Insulating body of a two-port card connector. Sizes in mm: x rearward from the receptacle's mouth, z up from the board.

- Cards 16.4 × 1.0 ±0.1, middles at z 3.5 and 19.5, edges reaching x 57; noses begin at x 45.1.
- Port floors at z 0.6 and 16.6. Module shells pass 2.5 over each card's middle, and need 15.4 of width from the floor to 1.9 below it, to x 52. Shells and the lower floor end by x 58.4.
- 19 wafers at 0.8 pitch, x 61.4 to 85.8, notched for location at z 7.6 and 23. Their tops are at z 23.35, and at the roof from x 70.1. Each has two beams above each card and two below, a long and a short one in line. Beams 0.2 thick, offset 0.2 to +y above the card and −y below, reach 1.96 from its middle; lower ones 1.47 before x 52.3.
- Shell 18.65 wide inside, roof z 25.4; duct 6.7 high, middle z 13, ends at x 60.2 and needs airflow through.
- Rear windows 1.0 × 1.4 at y ±8.3, z 1.4, x 89.75 to 90.
- Board holes 1.15 at x 60.8, y ±6.
- Rear retainer lugs 1 high, z 1.4, x 85.8 to 87.
- 200,000 a year.

Every wafer needs a groove above and one below each card, which its long and short beams share: 0.3 wide at 0.8 pitch, which leaves ribs of 0.5 between contacts. The body is moulded in PPS-GF40 with 0.5° of draft; a broach then cuts slots and grooves together, so that they are true to each other.

Grooves are 2 deep from the slot's middle. Over the shell's relief that would break through, so the lower ones are 1.55 deep as far as x 52.3 and keep a floor of about 0.3. A broach that runs right through can't leave that step: it cuts the lower grooves 1.55 deep, and a slotting tool from the rear, stopped at x 52.3, takes out the last 0.45. V-shaped entries at the rear lead the beams in.

The front wall has three air cells of 4.5 × 6.2 in line with the duct. Behind it, a hood and two low skids hold the wafers and leave the sides open for air. Comb teeth set each wafer's place, so thickness errors don't add up.

Keys in the duct carry the front, and posts through the rear windows carry the back. Pegs locate the body on the board. It stands 0.1 clear of the board and 0.6 under the roof, so it takes no pressing force.

CAD program (CadQuery, mm):

```python
"""Connector housing."""

import math

import cadquery as cq

PORT_W, PORT_H, PORT_PITCH = 18.65, 8.8, 16
FLOOR_Z, SLOT_Z = 0.6, 3.5  # the lower port's floor and the middle of its card slot, over the board
FLAP_TIP = 18.1
STOP_X = FLAP_TIP + 29.9
BAY_END = STOP_X + 10.4
FACE_X = BAY_END + 1.8  # the connector's front wall stands back, to give its beams their length
T = 0.25
GAP = 0.3
FIT = 0.1
LENGTH = 90
HEIGHT = PORT_PITCH + PORT_H + 2 * T
MID_Z, FLOORS = HEIGHT / 2, (T, T + PORT_PITCH)
STANDOFF = FLOOR_Z - T  # from the underside of the lower port's floor, where the shell's own heights begin, down to the board
DECKS = (FLOORS[0] + PORT_H + T / 2, FLOORS[1] - T / 2)  # middle planes of the duct's floor and roof
INNER_Z = DECKS[0] + T / 2
NOSE_X, NOSE_W, NOSE_TOP = STOP_X - 2.9, 18.2, 2.45  # its top from the slot's middle: the module's shell passes over it
NOSE_H = NOSE_TOP + SLOT_Z - FLOOR_Z - FIT  # its underside keeps clear of the port's floor
RELIEF_END, RELIEF_W, RELIEF_TOP = STOP_X + 4, 15.4, 1.9  # QSFP-DD room under each nose for the module's lower shell; its top from the slot's middle
SLOT_W, SLOT_H = 16.6, 1.2
SLOTS_Z = (SLOT_Z, SLOT_Z + PORT_PITCH)
COLUMNS, PITCH = "GSSGSSGSSPPSGSSGSSG", 0.8  # ground, signal and power, from the near side
JOG = PITCH / 4  # the card's upper and lower pads stand half a pitch apart
WALL, DRAFT, LEAD_IN = 1.2, 0.5, 0.3
GROOVE_W, GROOVE_TOP, GROOVE_END, ENTRY_L = 0.3, 2, STOP_X + 11, 0.5  # a groove for each long beam and the short one in line with it, with a V at its rear end to find it
LOWER_GROOVES = [(NOSE_X, 1.55), (RELIEF_END + 0.3, GROOVE_TOP)]
SHOULDER_Z, GATE_ROOM = STANDOFF + HEIGHT - T, 0.6
HOUSING_W, HOUSING_H, HOUSING_END = PORT_W - 2 * FIT, SHOULDER_Z - GATE_ROOM, LENGTH - T - FIT
STACK_X, STACK_W = FACE_X + WALL, len(COLUMNS) * PITCH + 2 * FIT
HOOD_END, HOOD_Z, ROOF_Z, SKID_H = 70, 22.4, 23.4, 2.6  # air from the duct passes beside the wafers, between hood and skids
SKID_Z = FIT + SKID_H / 2
CELLS, CELL_PITCH, CELL = 3, 5.4, (4.5, 6.2)
PEG_D, PEG_L, PEG_Y, KEY_L = 1.1, 2.2, 6, 1.8  # for holes of 1.15
LUG_H = 1
POST, POST_Y, POST_END, POST_POINT = (0.8, 1.2), 8.3, LENGTH + 0.5, 0.2  # on the skids' ends: the rear cover carries the connector by them
WAFER_END = 85.8
PLENUM_H = 6
AIR_Z = STANDOFF + INNER_Z + PLENUM_H / 2  # middle of the air cells and of the air openings in the wafers, whose floor is level with the duct's
TOOTH_L, TOOTH_T, TOOTH_H, TOOTH_POINT, COMB_PLAY = 0.7, 0.4, 1.2, 0.2, 0.03
FRONT_COMBS = [(STACK_X, z, 1) for z in (7.6, 23)]
SIDES = (-1, 1)
UP = (0, 0, 1)


def symmetric(half):
    """An outline from its corners on the +y side, in the order of rising x."""
    points = [(x, -y, 0) for x, y in half] + [(x, y, 0) for x, y in reversed(half)]
    return cq.Wire.makePolygon(points, close=True)


def drafted(start, end, z, width, height, widens=False):
    """A block along x that is centred at height z; from its size at the start it narrows, or widens, by the mould's draft."""
    length = abs(end - start)
    inset = length * math.tan(math.radians(-DRAFT if widens else DRAFT))
    # local y runs from the start to the end
    plane = cq.Plane(origin=(start, 0, z), xDir=(0, 1, 0), normal=(0, 0, -1 if end > start else 1))
    return cq.Workplane(plane).wedge(
        width, length, height, inset, inset, width - inset, height - inset, centered=(True, False, True)
    )


def nose_core():
    """The room that is moulded in a nose: the card slot with a little stock, a window for the beams' roots, and the grooves' entries."""
    entry = symmetric([(-ENTRY_L, GROOVE_W / 2), (0, (PITCH - TOOTH_POINT) / 2)])
    core = drafted(STACK_X, NOSE_X + LEAD_IN, 0, SLOT_W, SLOT_H)
    core = core.union(drafted(GROOVE_END, STACK_X, 0, STACK_W + 2 * FIT, 2 * GROOVE_TOP, widens=True))
    for side in SIDES:
        entries = (
            cq.Workplane("XY", origin=(GROOVE_END, side * JOG, 0))
            .rarray(1, PITCH, 1, len(COLUMNS))
            .eachpoint(lambda loc: entry.moved(loc), True)
            .extrude(side * GROOVE_TOP)
        )
        core = core.union(entries)
    return core


def card_slot(start, lower_depth):
    """A card slot with its grooves, from the start to the wafers."""
    length = STACK_X - start
    slot = cq.Workplane("YZ", origin=(start, 0, 0)).rect(SLOT_W, SLOT_H).extrude(length)
    for side, depth in zip(SIDES, (lower_depth, GROOVE_TOP)):
        grooves = (
            cq.Workplane("YZ", origin=(start, side * JOG, side * depth / 2))
            .rarray(PITCH, 1, len(COLUMNS), 1)
            .rect(GROOVE_W, depth)
            .extrude(length)
        )
        slot = slot.union(grooves)
    return slot


def comb(x, z, way, play=0):
    """Pointed teeth between the columns, which stand out from a wall at x."""
    half = [(0, (TOOTH_T + play) / 2), (TOOTH_L - TOOTH_POINT, (TOOTH_T + play) / 2), (TOOTH_L + play, TOOTH_POINT / 2 + play)]
    tooth = symmetric(half)
    height = TOOTH_H + play
    return (
        cq.Workplane(cq.Plane(origin=(x, 0, z - height / 2), xDir=(way, 0, 0), normal=UP))
        .rarray(1, PITCH, 1, len(COLUMNS) + 1)
        .eachpoint(lambda loc: tooth.moved(loc), True)
        .extrude(height)
    )


def pegs(x):
    """Two pegs, which find their holes after the cage's pins and before the tails."""
    return (
        cq.Workplane("XY", origin=(x, 0, FIT))
        .pushPoints([(0, s * PEG_Y) for s in SIDES])
        .circle(PEG_D / 2)
        .extrude(-(PEG_L + FIT))
        .faces("<Z")
        .edges()
        .chamfer(LEAD_IN)
    )


def lug_window(side):
    """The window in a skid for the retainer's lug, carried on outward."""
    return cq.Workplane("XY", origin=(WAFER_END + WALL / 2, side * (STACK_W + HOUSING_W) / 2, SKID_Z)).box(
        WALL + COMB_PLAY, HOUSING_W, LUG_H + COMB_PLAY
    )


broached = True

# Hood and skids, with the bay for the wafers between them; the skids end at the rear cover, and their posts pass through it
housing = drafted(STACK_X, HOOD_END, (HOOD_Z + HOUSING_H) / 2, HOUSING_W, HOUSING_H - HOOD_Z)
housing = housing.union(drafted(STACK_X, HOUSING_END, SKID_Z, HOUSING_W, SKID_H))
for s in SIDES:
    housing = housing.union(drafted(HOUSING_END, POST_END, SKID_Z, *POST).translate((0, s * POST_Y, 0)))
housing = housing.cut(drafted(STACK_X, POST_END, 0, STACK_W, 2 * ROOF_Z, widens=True))
housing = housing.faces(">X").edges().chamfer(POST_POINT)
for s in SIDES:
    housing = housing.cut(lug_window(s))

# Front wall with its air cells, combs and pegs
cells = (
    cq.Workplane("YZ", origin=(FACE_X, 0, AIR_Z))
    .rarray(CELL_PITCH, 1, CELLS, 1)
    .rect(*CELL)
    .extrude(WALL)
    .edges("|X")
    .fillet(GAP)
)
wall = (
    cq.Workplane("XY", origin=(FACE_X, 0, FIT))
    .box(WALL, HOUSING_W, HOUSING_H - FIT, centered=(False, True, False))
    .cut(cells)
)
housing = housing.union(wall)
for place in FRONT_COMBS:
    housing = housing.union(comb(*place))
housing = housing.union(pegs(FACE_X + WALL / 2))

# Keys that enter the duct
keys = (
    cq.Workplane("XY", origin=(FACE_X - KEY_L, 0, STANDOFF + MID_Z))
    .pushPoints([(0, s * (HOUSING_W + STACK_W) / 4) for s in SIDES])
    .box(KEY_L, WALL, DECKS[1] - DECKS[0] - T - FIT, centered=(False, True, True))
    .faces("<X")
    .edges()
    .chamfer(LEAD_IN)
)
housing = housing.union(keys)

# Closed noses, with a collar behind the module's bay, a relief underneath and a funnel at the mouth
for z in SLOTS_Z:
    housing = housing.union(drafted(FACE_X, NOSE_X, z + NOSE_TOP - NOSE_H / 2, NOSE_W, NOSE_H))
    housing = housing.union(drafted(FACE_X, BAY_END, z, NOSE_W, 2 * (NOSE_H - NOSE_TOP)))
    housing = housing.cut(
        drafted(RELIEF_END, NOSE_X, z - (RELIEF_TOP + SLOT_Z) / 2, RELIEF_W, SLOT_Z - RELIEF_TOP, widens=True)
    )
    housing = housing.cut(nose_core().translate((0, 0, z)))
    funnel = (
        cq.Workplane("YZ", origin=(NOSE_X, 0, z))
        .rect(SLOT_W + 2 * LEAD_IN, SLOT_H + 2 * LEAD_IN)
        .extrude(LEAD_IN, taper=45)
    )
    housing = housing.cut(funnel)
    if broached:
        for start, depth in LOWER_GROOVES:
            housing = housing.cut(card_slot(start, depth).translate((0, 0, z)))

result = housing
```
